An oil tank is wiped out by hand through a round 280 mm opening in its 4 mm front wall, and a domed cover is pulled onto this opening from outside by one central M16 bolt. The part spans the opening on the wall's inside and holds the bolt, whose end comes 20 mm past the wall's inner face and which seals under its head; a 30 mm round spacer that stops the cover stands on its middle. It must leave room for an arm, and it bears the force that squeezes the cover's rubber seal by 4 mm round a 300 mm circle, plus about 60 N from the oil; yearly need 200.

The bolt needs a thread in the middle of a hole that an arm must pass. A bar 50 mm wide leaves a gap of 115 mm above and below it.

It is 320 mm long and so laps the wall by 20 mm at each end. The bolt pulls it outward against the wall, and the welds mainly keep it in place. At 20 mm thick it uses all the thread that the bolt offers.

The seal's force is not known yet, so I check what the bar can bear. Beside the bolt hole its section modulus is (50 - 16) x 20² / 6 = 2,267 mm³. At 100 MPa that allows 227 N m, or 3.2 kN in the middle of a 280 mm span. This is 3.4 N for each millimetre of seal, to be compared with the seal on test.

It is sawn from S235 flat bar, which welds to the tank, and tapped after welding.

CAD program (build123d, mm):

```python
"""Crossbar."""

from build123d import *

M16 = (16, 2)
CROSSBAR = (320, 50, 20)
LOW = (Align.CENTER, Align.CENTER, Align.MIN)
CUT = Mode.SUBTRACT


def rod(d, start, end, mode=Mode.ADD):
    """A cylinder from one point to another."""
    way = Vector(end) - Vector(start)
    with Locations(Plane(Vector(start), z_dir=way)):
        Cylinder(d / 2, way.length, align=LOW, mode=mode)


def disc(d, z0, z1, mode=Mode.ADD):
    rod(d, (0, 0, z0), (0, 0, z1), mode)


with BuildPart() as bar:
    Box(*CROSSBAR, align=LOW)
    disc(M16[0], 0, CROSSBAR[2], CUT)

result = bar.part
```
